Under the tail of a 2.5 kg electric drone, this part is the rear of two ground contacts and also leads cooling air out backwards; 300 are needed a year. From the airframe's datum (x forward, z up, on the centreline) it closes against a rounded belly that rises from z 9 at x -160 to z 20 at x -232, with an air hole of about 27 x 17 mm centred at x -192 and two bosses at x -168 and -215 that take 2.2 mm tapping screws from below. The front contact stands at z -3 and the aircraft must lie level on the two, with 11 N on the tail at rest, on grass or gravel and in drizzle.

The part must carry 11 N and pass air, so it is a hollow keel with 1.5 mm walls, open at the rear. Its top is cut to the belly's own surface, which no flat sheet would follow. I print it in PA12 powder and paint it: 300 a year doesn't pay for a mould.

It starts narrow at x -145 and widens to the rear, so the duct spans the air hole. The underside drops to about z -2.7 at the rear edge, within half a millimetre of the front contact. The rear end is cut at 22 degrees, its upper edge further back.

At each screw an 8 mm column runs up through the hollow, so that the head clamps plastic straight against the belly. Each head sits up a 5 mm bore, at z 7 and 12.5, well clear of the ground.

The part in build123d (millimetres):

```python
"""Tail fairing. Skid under the tail, open to the rear for the cooling air."""

import math
from bisect import bisect
from functools import cache
from itertools import accumulate
from build123d import *

DRAFT = 1.5
POD = [(-248, 40, 26, 112, 2.3), (-232, 49, 20, 118, 2.3), (-208, 56, 15, 122, 2.3), (-160, 63, 9, 126, 2.2), (-80, 67, 0, 129, 2.2), (0, 69, -3, 132, 2.2), (80, 69, -3, 133, 2.2),
       (150, 67, -2, 132, 2.3), (190, 64, 3, 128, 2.7), (213, 61, 12, 124, 3.1), (236, 56, 23, 117, 3), (265, 46, 32, 105, 2.7), (290, 30, 43, 90, 2.4), (302, 16, 53, 78, 2.2), (306, 3, 62, 68, 2)]
BACK_FULLNESS = 2.3
PARTING = 65
FAIRING = [(-246, 23, -3), (-200, 22, -2), (-165, 18, 1), (-145, 13, 4)]  # x, half width, bottom
FAIRING_SCREWS = [(-168, 7), (-215, 12.5)]
CLEAR = {2: 2.4, 2.2: 2.6, 2.5: 2.9, 3: 3.4}
SIDES = (1, -1)  # upper and lower half of the pod's section
FLIP = Rot(180, 0, 0)


def sin(degrees):
    return math.sin(math.radians(degrees))


def cos(degrees):
    return math.cos(math.radians(degrees))


def tan(degrees):
    return math.tan(math.radians(degrees))


def even(rows, count):
    """Rows at even steps, on curves that pass through the given ones and never overshoot them."""
    steps = [math.hypot(b[0] - a[0], max(abs(v - u) for u, v in zip(a[1:], b[1:]))) for a, b in zip(rows, rows[1:])]
    rates = [[(v - u) / h for u, v in zip(a, b)] for a, b, h in zip(rows, rows[1:], steps)]
    slopes = [rates[0], *([2 * p * q / (p + q) if p * q > 0 else 0 for p, q in zip(a, b)] for a, b in zip(rates, rates[1:])), rates[-1]]
    out = []
    for i in range(count):
        s, k = i * sum(steps) / (count - 1), 0
        while k < len(steps) - 1 and s > steps[k]:
            s, k = s - steps[k], k + 1
        t, h = s / steps[k], steps[k]
        out.append(tuple((1 + 2 * t) * (1 - t) ** 2 * a + t * (1 - t) ** 2 * h * p + t * t * (3 - 2 * t) * b + t * t * (t - 1) * h * q
                         for a, b, p, q in zip(rows[k], rows[k + 1], slopes[k], slopes[k + 1])))
    return out


def inward(rows, wall):
    """Rows (x, half width, bottom, top) of the surface that lies a wall's thickness inside."""
    out = []
    for k, (x, half, bottom, top, *rest) in enumerate(rows):
        a, b = rows[max(k - 1, 0)], rows[min(k + 1, len(rows) - 1)]
        leans = [math.atan2(way * (a[i] - b[i]), b[0] - a[0]) for i, way in ((1, 1), (2, -1), (3, 1))]
        back = wall * math.sin(sum(leans) / 3)
        side, under, over = ((wall - back * math.sin(lean)) / math.cos(lean) for lean in leans)
        out.append((x - back, half - side, bottom + under, top - over, *rest))
    return out


def arch(x, half, level, high, fullness, past=0):
    """Half a section across x, from the level of its widest line. It leans in by the draft, and may run on past that level."""
    lean = min(tan(DRAFT) * abs(high), 0.3 * half)
    turns = [k * 180 / 400 for k in range(401)]
    rise = [abs(sin(t)) ** (2 / fullness) if 0 < t < 180 else 0 for t in turns]
    fine = [Vector(x, (half - lean * r) * math.copysign(abs(cos(t)) ** (2 / fullness), cos(t)), level + high * r) for t, r in zip(turns, rise)]
    run = [0, *accumulate((b - a).length for a, b in zip(fine, fine[1:]))]
    spots = [(bisect(run, s := run[-1] * k / 12) - 1, s) for k in range(1, 12)]
    points = [fine[0], *(fine[i] + (fine[i + 1] - fine[i]) * ((s - run[i]) / (run[i + 1] - run[i])) for i, s in spots), fine[-1]]
    ways = [Vector(0, -lean, end * high).normalized() * (run[-1] / 12) for end in (1, -1)]
    marks = list(range(13))
    if past:
        points, marks = [points[0] - ways[0] * past, *points, points[-1] + ways[1] * past], [-past, *marks, 12 + past]
    return Edge.make_spline(points, ways, parameters=marks, scale=False)


@cache
def pod_rows(wall=0):
    return inward(even(POD, 44), wall)


def pod_arch(side, x, half, bottom, top, fullness, past=0):
    return arch(x, half, PARTING, (top if side > 0 else bottom) - PARTING, BACK_FULLNESS if side > 0 else fullness, past)


def pod_section(*row):
    return Wire([pod_arch(side, *row) for side in SIDES])


@cache
def pod_body(wall):
    return Solid.make_loft([pod_section(*row) for row in pod_rows(wall)])


def pin(d, start, end, at=(0, 0), draft=DRAFT):
    """A round pin from height start to height end, widening toward its end by the draft."""
    plane = Plane((*at, start), x_dir=(3, 4, 0), z_dir=(0, 0, end - start))
    return Solid.make_cone(d / 2, d / 2 + abs(end - start) * tan(draft), abs(end - start), plane) if draft else Solid.make_cylinder(d / 2, abs(end - start), plane)


def fairing_body(wall):
    wires = []
    for x, half, bottom in even(FAIRING, 8):
        curve = arch(min(x, FAIRING[-1][0] - wall) - (x == FAIRING[0][0]) * wall, half - wall, 38, bottom + wall - 38, 2.4)
        wires.append(Wire([curve, Edge.make_line(curve @ 1, curve @ 0)]))
    return Solid.make_loft(wires)


with BuildPart() as fairing:
    add(fairing_body(0))
    with BuildPart(mode=Mode.SUBTRACT):
        add(fairing_body(1.5))
        add([pin(8, -12, 30, (x, 0), 0) for x, z in FAIRING_SCREWS], mode=Mode.SUBTRACT)
    split(bisect_by=Plane((-228, 0, FAIRING[0][2]), z_dir=(cos(22), 0, sin(22))))
    add(pod_body(-0.05), mode=Mode.SUBTRACT)
    with Locations(*(Pos(x, 0, z - 20) * FLIP for x, z in FAIRING_SCREWS)):  # screwed on from below
        CounterBoreHole(CLEAR[2.2] / 2, 2.5, 20)

result = fairing.part
```
